- A one-handed tool, sold with a small gold melting furnace, that lifts the full crucible out of the top and holds it while the user pours.
- Datum: the crucible's axis and the furnace's flat top.
- The crucible has a groove all round, from 4 to 11 mm above that top, with a root 62 mm in diameter. The head above the groove is 72 mm across; the flange below it is 88 mm across and rests on the furnace.
- The tool comes in level from the front or side. The hot body reaches 85 mm from the axis, and the hand must stay 200 mm from that axis.
- Load: 35 N, crucible and gold together.
- The crucible is at about 1,100 °C when gripped, five to ten times a week. The tool must let go when the hand relaxes.
- Low-priced; 2,000 a year.

One 6 mm rod, bent in a single plane, makes both arms and the spring between them, with no pivot to rivet or seize. The rod enters the 7 mm groove with 1 mm to spare, and the crucible's head then hangs on it.

Each jaw is a 90° arc with an inside radius of 31 mm, the same as the groove's root. The arms splay by 2° each, so at rest the jaw tips stand about 67 mm apart and pass the 62 mm root. Squeezed until the arms are parallel, the tips close to about 45 mm and the crucible cannot slide out forwards.

The straight arms are 260 mm long. This puts the end loop about 315 mm from the crucible's axis and leaves about 115 mm for the hand beyond the 200 mm limit.

Lifting would bend two bare arms by 35 N × 200 mm / (2 × 21.2 mm³) = 165 MPa at the front of the hand; tilted to pour, one arm may carry it all, which would be 330 MPa. A bare arm would then give by 35 N × (200 mm)³ / (3 × 190,000 MPa × 63.6 mm⁴) = 7.7 mm, while the head overhangs the groove's root by only 5 mm: the upper jaw could lose the head and drop the crucible in mid-pour. Each arm therefore has a close-fitting 10 × 2 mm stainless tube from 65 to 285 mm from the crucible's axis, slipped on before the jaws are bent and crimped in place. With the rod resting on the crucible's flange, the tube clears the furnace's top by 2 mm. It runs on under the fingers, because a hand doesn't clamp the rod at its front edge: reckoned from the middle of the fingers, 245 mm from the axis, a tube that ended at 200 mm would still let the jaw give 7.7 mm. With the full tube the give is 35 N / 190,000 MPa × (65³ / (3 × 63.6) + (245³ − 65³) / (3 × 491)) mm⁻¹ = 2.1 mm, and under 3 mm with the turn of the loop, so the upper jaw keeps at least 2 mm of the head's 5 mm. One arm with the whole load then bears 35 N × 65 mm / 21.2 mm³ = 107 MPa where the bare rod leaves the tube, and 35 N × 245 mm / 98.2 mm³ = 87 MPa in the tube under the fingers. Closing turns the loop by 4°, roughly 190,000 MPa × 3 mm × 0.07 / 63 mm = 630 MPa, so the rod is hard-drawn 301 stainless, which springs open again. The loop that does the springing stays far from the heat. With the middle of the fingers 70 mm from the loop's end, the loop alone would ask 630 MPa × 21.2 mm³ / 70 mm = 190 N; bare arms would bend under the hand too and ease this to about 130 N, but the tubes stiffen them there. The squeeze needed, perhaps 160 N and more during the pour, and the strength of the hot jaws should be tried on a sample.

The model, in CadQuery, with each tube and the rod inside it drawn as one:

```python
"""Tongs. One rod, from its loop along x to two jaws that the hand closes in the crucible's groove, with a tube on each arm.

The origin is the rod's centre at the back of the loop. The crucible's axis stands at about x = 315, parallel to z,
and the furnace's flat top lies about 7.5 below z = 0.
"""

import math
import cadquery as cq

GROOVE_R = 31
TONG_D, TONG_LOOP, TONG_LEG, TONG_SPLAY, TONG_KNEE, JAW_ARC = 6, 20, 260, 2, 15, 90  # sprung open to pass the groove's root
TUBE_D, TUBE_L, TUBE_START = 10, 220, 10  # stiffens the arm, so that the jaws keep the head in the pour; starts this far from the loop
JAW_R = GROOVE_R + TONG_D / 2


def polar(length, angle):
    a = math.radians(angle)
    return length * math.cos(a), length * math.sin(a)


def loop_point(angle):
    x, y = polar(TONG_LOOP, angle)
    return TONG_LOOP + x, y


# an arc's chord lies midway between its end tangents
knee = polar(2 * TONG_KNEE * math.sin(math.radians(JAW_ARC / 4)), TONG_SPLAY + JAW_ARC / 4)
jaw = polar(2 * JAW_R * math.sin(math.radians(JAW_ARC / 2)), TONG_SPLAY)

path = (
    cq.Workplane("XY")
    .threePointArc(loop_point(135 + TONG_SPLAY / 2), loop_point(90 + TONG_SPLAY))
    .polarLine(TONG_LEG, TONG_SPLAY)
    .tangentArcPoint(knee)
    .tangentArcPoint(jaw)
)

# crimped on the rod, so drawn solid with it
(x, y), (dx, dy) = loop_point(90 + TONG_SPLAY), polar(TUBE_START, TONG_SPLAY)
tube = cq.Solid.makeCylinder(TUBE_D / 2, TUBE_L, cq.Vector(x + dx, y + dy, 0), cq.Vector(dx, dy, 0))

tongs = cq.Workplane("XZ").circle(TONG_D / 2).sweep(path).union(tube).mirror("XZ", union=True)

result = tongs
```
